- One finger pull must open a lighter's gas valve, then fire its igniter.
- Datum: barrel axis is z, zero at the handle's base; x toward the thumb. Points are (x, z), mm.
- Guide: channel x -22.4 to -2.9, 9 wide, roof at z 102. Above the roof a gap remains, x -4.7 to -2.8; its thumb side is open over the middle 4.4 mm.
- Motion: 4.5 mm toward the base. The finger bears from above, in an opening x -27 to -6, up to z 119.
- Igniter plunger: 4.6 square, centred on x -14.5, top at z 90. It resists with 18 N, returns the trigger, and sparks at about 3.6 mm.
- Gas lever: R1.1 tip at (-3.8, 74), pivot (-6, 63). Push it 3.5 mm toward -x, mostly early; about 5 N.
- Lock pawl: R1.1 nose at (2.8, 90.5), pivot (0.4, 84). It must stop a 100 N pull within 1 mm of travel; released, its nose stands at (-1.5, 90.7).
- 2,000,000 a year.

Sliding without grease points to acetal, moulded, with the deep pockets cored from below by a slide.

The body is 8.6 mm thick in the 9 mm channel. A 1.5 mm tail reaches up to z 111 in the gap behind the finger opening. At full stroke 4.5 mm of it is still above the channel's roof, so the trigger stays guided. The plunger's top 3 mm press into a socket 0.05 mm tight.

The ramp starts at 45°, moving the lever's tip about as far as the trigger moves, then steepens to 24° off the stroke. That opens the gas before 3.6 mm and lowers the force later.

The lug reaches over the pawl with 0.4 mm of gap. Its face leans 17°, less than the 20° at which the pawl's nose leans from its pivot, so a locked pull still turns the pawl further shut; a lean beyond 20° would push it open. At its neck, 4 mm thick and 6.5 mm high, the 100 N at 5.1 mm and the lean's 31 N at 9.3 mm give about 28 MPa. Ramp and lug are 4 mm wide to pass the 4.4 mm opening.

CAD program (FreeCAD, mm):

```python
"""Trigger. Its tail stays a stroke's length in the guide. The ramp lifts fast up to its knee, so that the gas is open well before the spark.
The slants of ramp and lug's flank ease its return."""

from math import cos, radians, tan
import FreeCAD as App
import Part
from FreeCAD import Vector

WALL = 1.5
DRAFT = 1
TIGHT = 0.05
STROKE, TRIGGER_X, TRIGGER_FOOT, TRIGGER_STOP, TRIGGER_HALF, TRIGGER_RIM, WEB_HALF = 4.5, (-22.2, -3), 80, 102, 4.3, 0.4, 2
TAIL_TOP = TRIGGER_STOP + 2 * STROKE
IGNITER_X = -14.5
IGNITER_Z = (57.5, 90)
PLUNGER_W = 4.6
LEVER_TIP = (-3.8, 74)
TIP_R = 1.1
RAMP_X = (-6.7, -5.5, -2.5)
RAMP_ANGLE = 45
PAWL_TOP = (2.8, 90.5)
LUG_X = (0.8, 3.8)
LUG_TILT = 17
LUG_GAP = 0.4


def polyline(points, y=0):
    """An open wire through points (x, z) at y."""
    return Part.makePolygon([Vector(x, y, z) for x, z in points])


def arc(points, y=0):
    """An arc through three points (x, z) at y."""
    return Part.Arc(*[Vector(x, y, z) for x, z in points]).toShape()


def prism(points, amount, y=0):
    """A straight prism from y towards -y on a polygon of points (x, z)."""
    return Part.Face(polyline([*points, points[0]], y)).extrude(Vector(0, -amount, 0))


def drafted(profile, amount, draft):
    """A prism towards -y on a closed profile, with sharp corners; it narrows if the draft is positive."""
    end = profile.makeOffset2D(-amount * tan(radians(draft)), join=2).Wires[0]
    return Part.makeLoft([profile, end.translated(Vector(0, -amount, 0))], True)


def rib(x0, x1, z0, z1, crest=0, draft=0.6):
    """A drafted block that starts at crest, its distance in front of the parting at y = 0, and widens on its way out to y = -12."""
    profile = polyline([(x0, z0), (x1, z0), (x1, z1), (x0, z1), (x0, z0)], -crest)
    return drafted(profile, 12 - crest, -draft)


def trigger_pockets():
    """Cored from below; the middle one takes the igniter's plunger"""
    half, seat = PLUNGER_W / 2 + 0.3, IGNITER_Z[1] - 3
    pockets = []
    for x0, x1, top in ((-20.8, IGNITER_X - half - 1, 91), (IGNITER_X - half, IGNITER_X + half, seat), (IGNITER_X + half + 1, RAMP_X[0], 101)):
        y, inset = half + 0.1, (top - TRIGGER_FOOT) * tan(radians(0.7))
        # a wedge tapers along its y axis, so it is turned upright
        wedge = Part.makeWedge(x0, TRIGGER_FOOT, -y, inset - y, x0 + inset, x1, top, y, y - inset, x1 - inset)
        pockets.append(wedge.rotated(Vector(0, 0, 0), Vector(1, 0, 0), 90))
    corner = prism([(-11.5, 93.6), (-7, 97), (-4.6, 100.5), (-4.6, 103), (-11.5, 103)], 8, 4)
    pockets[2] = pockets[2].cut(corner)
    return pockets[0].multiFuse([
        *pockets[1:],
        square_bar(PLUNGER_W - TIGHT, seat, IGNITER_Z[1]),
        square_bar(2.6, IGNITER_Z[1], IGNITER_Z[1] + 2),
    ])


def slant(centre, distance, angle, xs):
    """The points at xs of a line that falls to the right at an angle, and passes a distance above a centre."""
    return [(x, centre[1] + distance / cos(radians(angle)) + (centre[0] - x) * tan(radians(angle))) for x in xs]


def square_bar(width, z0, z1):
    return Part.makeBox(width, width, z1 - z0, Vector(IGNITER_X - width / 2, -width / 2, z0))


left, right = TRIGGER_X
ramp, lug = slant(LEVER_TIP, TIP_R, 90 - RAMP_ANGLE, RAMP_X[1:]), slant(PAWL_TOP, TIP_R + LUG_GAP, LUG_TILT, LUG_X)

outline = Part.Wire([
    *polyline([(-23.7, 90.4), (left, 90.4), (left, TRIGGER_FOOT), (right, TRIGGER_FOOT), (right, TAIL_TOP), (right - 1.1, TAIL_TOP),
               (right - WALL, TAIL_TOP - 1), (right - WALL, TRIGGER_STOP), (-6.2, TRIGGER_STOP)]).Edges,
    arc([(-6.2, TRIGGER_STOP), (-11.5, 95.6), (-19, 92.7)]),
    arc([(-19, 92.7), (-21.3, 92.6), (-23.7, 92.8)]),
    arc([(-23.7, 92.8), (-24.9, 91.6), (-23.7, 90.4)]),
])
part = drafted(outline, TRIGGER_HALF + TRIGGER_RIM, DRAFT)
side = min(part.Faces, key=lambda face: face.CenterOfMass.y)
part = part.makeChamfer(0.3, side.Edges)

# the flank lies back from a rim along the finger's face
flank = Part.Wire([
    *polyline([(-7, 99), (-7, 120), (0, 120), (0, 70), (-26, 70), (-26, 90.2), (-19, 90.2)], -TRIGGER_HALF).Edges,
    arc([(-19, 90.2), (-11.5, 93), (-7, 99)], -TRIGGER_HALF),
])
part = part.cut(Part.Face(flank).extrude(Vector(0, -1, 0)))
part = part.cut(rib(right - 2.5, right - 1.1, TRIGGER_FOOT + 4, TRIGGER_STOP - 1.5, WEB_HALF))  # cores the back

# ramp for the gas lever and lug for the lock
web = prism(
    [(RAMP_X[0], TRIGGER_FOOT), *ramp, (right + 1.1, ramp[1][1]), (right + 1.1, TRIGGER_FOOT), (right, TRIGGER_FOOT + 2)],
    WEB_HALF,
)
catch = prism(
    [(right - 1, 96), (right + 1, 98), (LUG_X[0] - 1.3, 98), *lug, (LUG_X[1], 101.6), (right - 1, 105.5)],
    WEB_HALF,
)
part = part.fuse(web).fuse(catch)
part = part.fuse(part.mirror(Vector(0, 0, 0), Vector(0, 1, 0)))

result = part.cut(trigger_pockets()).removeSplitter()
Part.show(result)
```
